The upper housing of a servo guides its output shaft and hangs it in the tray. x runs from the case's centre, z from the servo's underside; axes are upright at y 0.
- Lower housing: joint z 23.6, 39.8x19.9, locating lips 37.2x17.3. A 0.7 mm O-ring lies in a groove in its joint face, centred 0.83 mm in from the edge. Four 2 mm thread-forming screws, x ±17.2, y ±7.25, reach z 29.1.
- Tray: face z 26.6, opening 41x21, four 4.6 mm grommets on 49.2x10, entering from the ends.
- Output, x −9.5: gear 16.9 across to z 31.8; 30° tab, radius 7.1, to z 34, stopped at ±99° from −x. Bearing 6x10x2.5 from z 34.4, washer 9.4x0.2 at z 37, then a 0.7 mm O-ring on the 6 mm shaft. Horn from z 39.4.
- x 1.4: gears 15.9 across at z 23.5 to 24.6 and 14.6 across at z 32.1 to 34.1; bush 3.2x1.3 from z 34.25; pin to z 35.6.
- x 10.4: 1.99 mm pin to z 35.4; gear 15.1 across at z 24.9 to 26.8, its pinion to z 34.1.
- Label 9.9x15.2.

Stall: bearing 137 N, bush 90 N, tab 0.65 N m. Splashes. 30,000 yearly.

The bearing's 137 N must reach the tray without crossing a joint, so bearing seat and mounting ears are one PBT-GF30 moulding. The mould parts at the ears' underside, and the walls are drafted both ways from there.

The ears are 2.4 mm thick, with a rib and a blend into each end wall. Their holes are open at the ends for the grommets.

The roof is 1.2 mm thick, but only 0.65 mm over the pin hole at x 1.4 and 0.6 mm, under the label, over the one at x 10.4. A cone over the output makes room for bearing, washer and seal in one stepped bore. The bearing seat is 9.96 mm, a 0.04 mm press. The seal's gland is 7.22 mm across, which squeezes the cord about 12%: enough for splashes, with the shaft still turning. The land ends at z 38.6, 0.8 mm under the horn.

Two lugs under the roof meet the tab; at a radius of about 6.3 mm they take 0.65 / 0.0063 = 103 N. Bosses seat the bush and the short pin's head. Screw holes are cored at 1.7 mm.

The model, in build123d:

```python
"""Top case."""

import math
from collections import namedtuple
from build123d import *

case_l, case_w, corner_r = 40.2, 20.0, 1.6      # the top case, at the ears' underside
wall, seam_wall = 1.2, 1.25  # the top case's roof, and its sides where they press on the seal
mould_draft, top_draft = 0.6, 2.5
deck_z = 23.6
seam_l, seam_w = 39.8, 19.9                     # at the joint with the lower housing
shoulder_z, roof_z = 36.0, 36.4
shoulder_back, shoulder_front = -17.5, 1.8      # the shoulder is level between these
back_chamfer_z, nose_z = 32.8, 31.9             # where the roof meets the two end walls
edge_r, small_edge_r, seam_chamfer = 0.6, 0.2, 0.2
plate_back, plate_front, plate_w, plate_r = -17.2, 0.3, 17.2, 0.8
groove_w, bump_r, groove_blend = 1.3, 1.9, 0.4
mark_at, mark_d, mark_depth = (18.2, 5.6), 2.0, 0.1     # the round moulding mark on the nose
platform_front, platform_slope, platform_lean, platform_depth, platform_edge_r = 14.1, 30, 6, 4.6, 0.3
label_x = 7.8
label_l = 10.3
label_w = 15.6
label_recess = 0.25
cone_d, cone_top_d, cone_z, land_d, land_z = 13.7, 10.6, 38.3, 10.0, 38.6
ear_l, ear_w, ear_z, ear_t, ear_r, ear_blend = 54.4, 17.4, 26.6, 2.4, 1.0, 0.6
mount_l, mount_w, mount_d, mount_slot = 49.2, 10.0, 4.6, 2.6    # standard servo mount, for rubber grommets
rib_w, rib_h, rib_l, rib_nose = 1.9, 1.0, 4.0, 1.0
inside_r = 0.4
room_blend = 0.7
lead_in, small_lead_in = 0.3, 0.2
press, slip = 0.04, 0.01  # interference of a press fit, and play of a close running or sliding fit
screw_x = 17.2
screw_y = 7.25
screw_d = 2.0
screw_pilot_d = 1.7
shaft_seal_gap = 0.61
shaft_seal_room = 0.9
washer_t, washer_gap = 0.2, 0.1  # the washer that shuts its gland, clear of bearing and shaft
screw_places = [(sx * screw_x, sy * screw_y) for sx in (-1, 1) for sy in (-1, 1)]
Stage = namedtuple("Stage", "module pinion wheel angle centres shift addendum pinion_thinning wheel_thinning")
stage_1 = Stage(0.3, 8, 51, 20, 9, 0.5, 0.9, 0, 0.15)  # 3 N at stall, brass on acetal
stage_4 = Stage(0.6, 10, 26, 25, 10.9, 0.12, 0.9, 0.21, -0.11)  # 83 N; the brass teeth give up thickness to the nylon ones
output_x = -9.5
centre_x = output_x + stage_4.centres
motor_x = centre_x + stage_1.centres            # the short pin's axis
end_play, face_gap = 0.15, 0.3  # each shaft's float, and the room between gears that pass each other
gear_3_face = 2.0
gear_top_z = 34.1
gear_3_wheel_z, gear_boss_z = gear_top_z - gear_3_face, gear_top_z + end_play
gear_bore_d = 2.0
pin_d = gear_bore_d - slip
bush_d = 3.2
bush_l = 1.3
bush_boss_d = 5.2
centre_pin_z, centre_pin_l = 22.2, 13.4
short_pin_z, short_pin_l, short_boss_d = 26.9, 8.5, 3.8
ceiling_z = shoulder_z - wall
output_rim_d = 10.8
output_top_z = gear_3_wheel_z - face_gap
upper_bearing, upper_bearing_z = (6, 10, 2.5), 34.4  # MR106, 220 N static, carries 137 N at stall
shoulder_step = 0.6  # what a shoulder adds to a bearing's bore or takes from its outside
travel, overrun = 95, 4  # the controller's limit each way from neutral, and from there on to a stop
tab_angle = 30
lug_r = 5.6
lug_t = 2.2
ON_BASE = (Align.CENTER, Align.CENTER, Align.MIN)
UNDER = (Align.CENTER, Align.CENTER, Align.MAX)


def tan(degrees):
    return math.tan(math.radians(degrees))


def level(z):
    return Plane.XY.offset(z)


def turned(profile, x=0.0, y=0.0, rounds=()):
    """A body of revolution about an upright axis, from its (radius, z) outline; rounds numbers the corners that are filleted."""
    with BuildPart(mode=Mode.PRIVATE) as part:
        with BuildSketch(Plane.XZ) as section:
            Polygon(*profile, align=None)
            if rounds:
                fillet([section.vertices().sort_by_distance(profile[k])[0] for k in rounds], inside_r)
        revolve(axis=Axis.Z)
    return part.part.moved(Location((x, y, 0)))


def seat(d, mouth_z, floor_z, x=0.0, y=0.0, lead=lead_in):
    """A bore with a lead-in at its mouth."""
    inward = math.copysign(lead, floor_z - mouth_z)
    return turned([(0, mouth_z), (d / 2 + lead * tan(30), mouth_z), (d / 2, mouth_z + inward), (d / 2, floor_z), (0, floor_z)], x, y)


def sector(r0, r1, start, end, x=0.0):
    """Part of a ring about (x, 0), between two angles."""
    with BuildSketch(mode=Mode.PRIVATE) as sketch:
        with BuildLine():
            outer = CenterArc((x, 0), r1, start, end - start)
            inner = CenterArc((x, 0), r0, start, end - start)
            Line(inner @ 0, outer @ 0)
            Line(inner @ 1, outer @ 1)
        make_face()
    return sketch.sketch


def wheel_shift(stage):
    """The wheel's profile shift, which brings the pair to its centre distance."""
    teeth, angle = stage.pinion + stage.wheel, math.radians(stage.angle)
    working = math.acos(stage.module * teeth / 2 * math.cos(angle) / stage.centres)
    return (math.tan(working) - working - math.tan(angle) + angle) * teeth / (2 * math.tan(angle)) - stage.shift


def wheel_d(stage):
    return stage.module * (stage.wheel + 2 + 2 * wheel_shift(stage))


def between_posts(length, width, r, blend):
    """A room in plan, with a screw post of radius r filling each corner."""
    with BuildSketch(mode=Mode.PRIVATE) as sketch:
        Rectangle(length, width)
        with Locations(*[(x + math.copysign(r, x), y + math.copysign(r, y)) for x, y in screw_places]):
            RectangleRounded(4 * r, 4 * r, r, mode=Mode.SUBTRACT)
        fillet([v for v in sketch.vertices() if abs(v.X) > length / 2 - 0.01 or abs(v.Y) > width / 2 - 0.01], blend)
    return sketch.sketch


def drafted_room(length, width, r, mouth_z, floor_z, floor_r=0.0):
    """A room between the posts, of this size at its mouth and narrowing toward its floor."""
    with BuildPart(mode=Mode.PRIVATE) as part:
        for z, lean in ((mouth_z, 0), (floor_z, abs(floor_z - mouth_z) * tan(mould_draft))):
            with BuildSketch(level(z)):
                add(between_posts(length - 2 * lean, width - 2 * lean, r + lean, room_blend - lean))
        loft(ruled=True)
        if floor_r:
            fillet(part.edges().group_by(Axis.Z)[-1], floor_r)
    return part.part


def under_roof(inset):
    """All that lies under the roof line: chamfered back, level shoulder, falling nose."""
    with BuildPart(mode=Mode.PRIVATE) as part:
        with BuildSketch(Plane.XZ):
            Polygon((-case_l / 2 - 3, 0), (case_l / 2 + 3, 0),
                    (case_l / 2 + 3, nose_z - 3 * (shoulder_z - nose_z) / (case_l / 2 - shoulder_front)),
                    (shoulder_front, shoulder_z), (shoulder_back, shoulder_z),
                    (-case_l / 2 - 3, back_chamfer_z - 3 * (shoulder_z - back_chamfer_z) / (case_l / 2 + shoulder_back)), align=None)
            if inset:
                offset(amount=-inset, kind=Kind.INTERSECTION)
        extrude(amount=case_w, both=True)
    return part.part


def platform(back, front, width, top_z, depth, lean):
    """The block under the label: leaning sides and a sloping outer end."""
    with BuildPart(mode=Mode.PRIVATE) as part:
        for drop in (depth, 0):
            x0, x1 = back - drop * tan(2), front + drop * tan(platform_slope)
            with BuildSketch(level(top_z - drop)):
                with Locations(((x0 + x1) / 2, 0)):
                    RectangleRounded(x1 - x0, width + 2 * drop * tan(lean), plate_r)
        loft(ruled=True)
    return part.part


gear_room_l, gear_room_w, top_post_r = seam_l - 2 * seam_wall, seam_w - 2 * seam_wall, 2.0
tip_gap = 0.25  # round the wheels
output_room_r = wheel_d(stage_4) / 2 + tip_gap
washer_d, washer_z = upper_bearing[1] - shoulder_step, upper_bearing_z + upper_bearing[2] + washer_gap
washer_hole_d = upper_bearing[0] + 2 * washer_gap
gland_d, gland_z = upper_bearing[0] + 2 * shaft_seal_gap, washer_z + washer_t


def ear_root(side):
    """The blend between an ear and the end wall above it."""
    top_z, reach = ear_z + ear_t, 2 * ear_blend
    x = case_l / 2 - ear_t * tan(top_draft)
    corners = [(x, top_z), (x - reach * tan(top_draft), top_z + reach), (x - reach, top_z + reach), (x - reach, ear_z), (x + reach, ear_z), (x + reach, top_z)]
    with BuildPart(mode=Mode.PRIVATE) as part:
        with BuildSketch(Plane.XZ.rotated((0, 0, 90 - 90 * side))) as section:
            Polygon(*corners, align=None)
            fillet(section.vertices().sort_by_distance(corners[0])[0], ear_blend)
        extrude(amount=ear_w / 2 - 2 * small_edge_r, both=True)
    return part.part


with BuildPart() as room:
    add(drafted_room(gear_room_l, gear_room_w, top_post_r, deck_z, shoulder_z))
    add(under_roof(wall) + platform(-2, platform_front - 0.6, plate_w - 2, ceiling_z, 5, 3), mode=Mode.INTERSECT)

# Label platform, with the half-round over the centre pin
with BuildPart() as label_block:
    add(platform(plate_front + groove_w, platform_front, plate_w, roof_z, platform_depth, platform_lean))
    with Locations((centre_x, 0, roof_z)):
        Cone(bump_r + platform_depth * tan(2), bump_r, platform_depth, align=UNDER)
    fillet([e for e in label_block.edges() if e.bounding_box().size.Z > 1 and abs(abs(e.center().Y) - bump_r) < 0.3 and e.center().X > centre_x], groove_blend)
    fillet(label_block.faces().sort_by(Axis.Z)[-1].edges(), platform_edge_r)

# Plate round the output
with BuildPart() as plate:
    with BuildSketch(level(shoulder_z - 0.2)) as plan:
        with Locations(((plate_back + plate_front) / 2, 0)):
            RectangleRounded(plate_front - plate_back, plate_w, plate_r)
        with Locations((centre_x, 0)):
            Circle(bump_r + groove_w, mode=Mode.SUBTRACT)
        fillet([v for v in plan.vertices() if v.X > plate_front - 0.01 and abs(v.Y) < bump_r + groove_w], groove_blend)
    extrude(amount=roof_z - shoulder_z + 0.2, taper=5)
    fillet(plate.faces().sort_by(Axis.Z)[-1].edges(), small_edge_r)

with BuildPart() as ears:
    with BuildSketch(level(ear_z)):
        RectangleRounded(ear_l, ear_w, ear_r)
        with GridLocations(mount_l, mount_w, 2, 2):
            Circle(mount_d / 2, mode=Mode.SUBTRACT)
        with GridLocations(ear_l, mount_w, 2, 2):
            Rectangle(mount_d, mount_slot, mode=Mode.SUBTRACT)
    extrude(amount=ear_t)
    fillet(ears.edges().group_by(Axis.Z)[-1], small_edge_r)

with BuildPart() as part:
    # Shell, drafted both ways from the ears' underside
    with BuildSketch(level(ear_z)):
        RectangleRounded(case_l, case_w, corner_r)
    extrude(amount=shoulder_z - ear_z, taper=top_draft)
    add(under_roof(0), mode=Mode.INTERSECT)
    roof = [f for f in part.faces() if f.normal_at().Z > 0.3]
    roof_edges = [e for f in roof for e in f.edges()]
    fillet([e for e in roof_edges if roof_edges.count(e) == 1], edge_r)
    with BuildSketch(level(deck_z)):
        RectangleRounded(seam_l, seam_w, corner_r - (case_w - seam_w) / 2)
    with BuildSketch(level(ear_z)):
        RectangleRounded(case_l, case_w, corner_r)
    loft(ruled=True)
    chamfer(part.edges().group_by(Axis.Z)[0], seam_chamfer)

    # Roof: both plates, the moulding mark, the label's recess, cone and land
    add(label_block.part)
    add(plate.part)
    with BuildSketch(level(shoulder_z)):
        with Locations(mark_at):
            Circle(mark_d / 2)
    mark = extrude(amount=nose_z - shoulder_z, mode=Mode.PRIVATE)
    add(mark - under_roof(mark_depth), mode=Mode.SUBTRACT)
    with Locations((label_x, 0, roof_z)):
        Box(label_l, label_w, label_recess, align=UNDER, mode=Mode.SUBTRACT)
    add(turned([(0, roof_z), (cone_d / 2, roof_z), (cone_top_d / 2, cone_z), (land_d / 2, cone_z), (land_d / 2, land_z), (0, land_z)], output_x))

    # Ears and their ribs
    add(ears.part)
    add([ear_root(side) for side in (-1, 1)])
    with BuildSketch(Plane.XZ):
        with Locations((0, ear_z + ear_t)):
            Trapezoid(case_l + 2 * (rib_l + rib_nose), rib_h, math.degrees(math.atan(rib_h / rib_nose)), align=(Align.CENTER, Align.MIN))
    extrude(amount=rib_w / 2, both=True)

    # Gear room, with the screw posts eased round the output gear; stop lugs and pin bosses
    add(room.part, mode=Mode.SUBTRACT)
    with BuildSketch(level(output_top_z + face_gap)):
        add(sector(output_rim_d / 2, output_room_r, 120, 240, output_x))
    extrude(amount=deck_z - output_top_z - face_gap, taper=-mould_draft, mode=Mode.SUBTRACT)
    lug_face = 180 - travel - overrun - tab_angle / 2
    with BuildSketch(level(output_top_z + face_gap)):
        for side, align in ((1, Align.MAX), (-1, Align.MIN)):
            with Locations(Location((output_x, 0), side * lug_face) * Location((lug_r, 0))):
                Rectangle(case_w / 2, lug_t, align=(Align.MIN, align))
        Rectangle(case_l, gear_room_w, mode=Mode.INTERSECT)
    extrude(amount=ceiling_z - output_top_z - face_gap + 0.2)
    with Locations((centre_x, 0, gear_boss_z)):
        Cylinder(bush_boss_d / 2, ceiling_z - gear_boss_z + 0.2, align=ON_BASE)
    with Locations((motor_x, 0, gear_boss_z)):
        Cylinder(short_boss_d / 2, ceiling_z - gear_boss_z + 0.2, align=ON_BASE)
    add(seat(bush_d, gear_boss_z, gear_boss_z + bush_l, centre_x), mode=Mode.SUBTRACT)
    add(seat(pin_d + 0.2, gear_boss_z, centre_pin_z + centre_pin_l + end_play, centre_x), mode=Mode.SUBTRACT)
    add(seat(gear_bore_d, gear_boss_z, short_pin_z + short_pin_l + end_play, motor_x, lead=small_lead_in), mode=Mode.SUBTRACT)

    # Seats of the bearing and the washer and the seal's gland, each with a lead-in, and the shaft's bore
    bore, outside, width = upper_bearing
    seat_z = upper_bearing_z + width
    add(seat(outside - press, ceiling_z, seat_z, output_x), mode=Mode.SUBTRACT)
    add(seat(washer_d - press, seat_z, gland_z, output_x, lead=washer_gap), mode=Mode.SUBTRACT)
    add(seat(gland_d, gland_z, gland_z + shaft_seal_room, output_x), mode=Mode.SUBTRACT)
    with Locations((output_x, 0, seat_z)):
        Cylinder(washer_hole_d / 2, land_z - seat_z, align=ON_BASE, mode=Mode.SUBTRACT)

    # Pilot holes of the case screws, cored on to about 1.6 mm from the roof's sloping faces
    for x, y in screw_places:
        end_z = back_chamfer_z if x < 0 else nose_z - wall
        add(turned([(0, deck_z), (screw_d / 2 + 0.05, deck_z), (screw_pilot_d / 2, deck_z + 0.6), (screw_pilot_d / 2 - 0.08, end_z), (0, end_z)], x, y), mode=Mode.SUBTRACT)

result = part.part
```
